The cook's thumb draws this piece back to unlock a pressure cooker's lid. It sits in a bed on top of the long handle and moves a steel lock plate inside.

Datum: the bed's face, at the slider's centre when locked.

- Bed: 26.5 mm wide between side walls, with a front wall 11.7 ahead.
- Travel: 5 mm away from the pot, stopped at both ends by the handle.
- Two slots through the 4 mm thick bed, 6 either side of centre: 4.7 wide, 9.7 long, reaching 2.35 ahead of the locked centre.
- Lock plate: 2 thick, its top face 11 below the bed, with 2.4 mm holes 6 either side of centre for 2.2 × 6.5 tapping screws from below.
- A spring returns the plate with 2.9 to 4.9 N.
- Works with wet or greasy fingers, in steam and warmth.
- 100,000 a year.

One injection moulding in glass-filled PA6 can be both thumb piece and link: it is stiff when warm and holds a tapping screw.

The visible block is 23 × 26 × 9 mm, with a shallow dish in the top for the thumb. Underneath it is hollow, with walls and roof of about 2 mm, to keep the thickness even and avoid sink marks, except over the posts.

Four ridges cross the dish, 1 mm high, 1.5 mm wide and at 4 mm pitch, since a smooth dish 0.4 mm deep would give a wet or greasy thumb too little hold. Greasy skin grips with a friction of about 0.15, while the slider drags on its bed with about 0.2, so pressing harder doesn't help against the spring's 4.9 N. A thumb that presses with 10 N has to pull with 4.9 + 2 = 6.9 N, and friction gives only 1.5 N. The ridges take the other 5.4 N: where the skin sinks in by 0.5 mm over a width of 15 mm, their four flanks offer 30 mm², and 0.18 N/mm² doesn't hurt. They stand 0.6 mm above the block's rim, and their flanks lean by 5 degrees for draft.

Two posts, 4.4 mm across at the tip, run down through the slots to the lock plate 11 mm below. They widen upward by half a degree for draft and still clear the 4.7 mm slots. The slots' ends stop them, so the 5 mm travel needs no other stop. Ribs 1.4 mm thick tie each post to the front and back walls, since the thumb pushes at the top and the spring at the bottom.

Each post has a 1.8 mm pilot hole, 9 mm deep. After the 2 mm plate, the screw still bites 4.5 mm. Above the hole the post is solid, and 4.7 mm thick where it meets the 2 mm roof, so a sink mark will show in the dish over each post. The mould has a coarse spark-eroded texture there to hide it.

The model, in FreeCAD:

```python
"""Slider."""

import math

import FreeCAD as App
import Part
from FreeCAD import Vector

SLIDER_L = 23
SLIDER_W = 26
SLIDER_Z = 236.5
SLIDER_H = 9
POST_D, POST_Y, POST_RIB = 4.4, 6, 1.4
PLATE_T = 2
PLATE_Z = (239, 223.5)


def rounded(length, width, radius, z):
    x, y = length / 2, width / 2
    if radius == 0:
        corners = [(-x, -y), (x, -y), (x, y), (-x, y), (-x, -y)]
        return Part.makePolygon([Vector(px, py, z) for px, py in corners])
    cx, cy = x - radius, y - radius
    up = Vector(0, 0, 1)
    return Part.Wire([
        Part.makeLine(Vector(-cx, -y, z), Vector(cx, -y, z)),
        Part.makeCircle(radius, Vector(cx, -cy, z), up, 270, 360),
        Part.makeLine(Vector(x, -cy, z), Vector(x, cy, z)),
        Part.makeCircle(radius, Vector(cx, cy, z), up, 0, 90),
        Part.makeLine(Vector(cx, y, z), Vector(-cx, y, z)),
        Part.makeCircle(radius, Vector(-cx, cy, z), up, 90, 180),
        Part.makeLine(Vector(-x, cy, z), Vector(-x, -cy, z)),
        Part.makeCircle(radius, Vector(-cx, -cy, z), up, 180, 270),
    ])


def tapered(length, width, radius, z, height, taper):
    inset = abs(height) * math.tan(math.radians(taper))
    start = rounded(length, width, radius, z)
    end = rounded(
        length - 2 * inset,
        width - 2 * inset,
        radius - inset if radius else 0,
        z + height,
    )
    return Part.makeLoft([start, end], True, True)


def fillet_top(shape, radius):
    top = max(shape.Faces, key=lambda f: f.CenterOfMass.z)
    return shape.makeFillet(radius, top.Edges)


posts, drop = [(0, s * POST_Y) for s in (1, -1)], SLIDER_Z - PLATE_Z[1] - PLATE_T

slider = fillet_top(tapered(SLIDER_L, SLIDER_W, 4, 0, SLIDER_H, 3), 1)
# the mould's spark-eroded texture hides the sink marks in here
dish = tapered(SLIDER_L - 5, SLIDER_W - 5, 2, SLIDER_H, -0.4, 50)
cavity = fillet_top(tapered(SLIDER_L - 4, SLIDER_W - 4, 2, 0, SLIDER_H - 2.4, 1), 0.8)
slider = slider.cut(dish).cut(cavity)

# ridges across the pull, for a wet or greasy thumb
ridge = fillet_top(tapered(1.5, SLIDER_W - 8, 0, SLIDER_H - 0.4, 1, 5), 0.3)
ridges = [ridge.translated(Vector(x, 0, 0)) for x in (-6, -2, 2, 6)]

# posts for the lock plate, ribbed to the walls
rib = tapered(SLIDER_L - 3, POST_RIB, 0, 1, SLIDER_H - 3, -0.5)
ribs = [rib.translated(Vector(x, y, 0)) for x, y in posts]

draft = math.tan(math.radians(0.5))
boss_h = drop + SLIDER_H - 2
bosses = [
    Part.makeCone(POST_D / 2, POST_D / 2 + boss_h * draft, boss_h, Vector(x, y, -drop))
    for x, y in posts
]
hole_h = drop - 2
holes = [
    Part.makeCone(1.8 / 2, 1.8 / 2 - hole_h * draft, hole_h, Vector(x, y, -drop))
    for x, y in posts
]

result = slider.multiFuse(ridges + ribs + bosses)
for hole in holes:
    result = result.cut(hole)
result = result.removeSplitter()
Part.show(result)
```
